An alternator's frame is a rolled steel barrel with a casting bolted to each end. The barrel needs something at its ends for those bolts to hold in.

Datum: the barrel's axis and end face.
- Barrel: 440 outside, wall 10. Its mouth is bored to 428 for the casting's spigot, which leaves 6 of wall there.
- Casting: flange 490 across and 14 thick, with eight 11 holes on a 466 circle, astride the centre lines. The bolts are M10 × 30. At the engine's end the top two also hold a stand, 4 thick, under their heads.
- The barrel's outside is free for 60 behind the end face.
- The joint passes up to 350 N m and helps to carry a 355 kg alternator.
- The castings centre a rotor with 1.5 of air gap, so the faces must be square to the bores.
- Both ends are alike: 600 a year.

The barrel's mouth has only 6 mm of wall, too little for an M10 thread. A separate ring round the outside gives the bolts their metal and leaves the barrel thin.

The ring is S235 plate, 490 across to match the casting's flange, with a hole of 440.3 to slip over a true 440 barrel. A rolled one can be a millimetre out in size and in roundness, so the hole is cut 0.3 over the diameter that the barrel's measured girth gives, and a screw jack rounds the mouth while the ring goes on. The eight M10 threads on the 466 circle have 7 mm of steel outside them and nearly 8 inside.

It is 18 thick. A 30 mm bolt through a 14 mm flange has 16 in the thread and does not come out behind. The two that also hold the stand have 12, still more than their diameter. Torque hardly loads it: 350 / (8 × 0.233) = 188 N at each bolt.

Welding pulls a ring out of flat, and a tilted casting would eat into the 1.5 mm air gap. So the ring is laser-cut from 20 mm plate, welded on, and then faced together with the barrel, in the same clamping that bores the mouth to 428. The threads are tapped through a jig afterwards.

The model, in OpenSCAD:

```openscad
// Barrel ring.

$fn = 360;

WELD_PLAY = 0.3;
BARREL_D = 440;
RING_D = 490;
RING_T = 18;
RING_CIRCLE = 466;
RING_BOLTS = 8;
BOLT_HOLE_D = 10;
eps = 0.01;

// Places its children on a bolt circle, astride the centre lines.
module ring_of(circle, count) {
    for (k = [0 : count - 1])
        rotate([0, 0, (2 * k + 1) * 180 / count])
            translate([circle / 2, 0, 0])
                children();
}

module sleeve(d, bore, start, end) {
    translate([0, 0, start])
        difference() {
            cylinder(d = d, h = end - start);
            translate([0, 0, -eps])
                cylinder(d = bore, h = end - start + 2 * eps);
        }
}

difference() {
    sleeve(RING_D, BARREL_D + WELD_PLAY, 0, RING_T);
    ring_of(RING_CIRCLE, RING_BOLTS)
        translate([0, 0, -eps])
            cylinder(d = BOLT_HOLE_D, h = RING_T + 2 * eps);
}
```
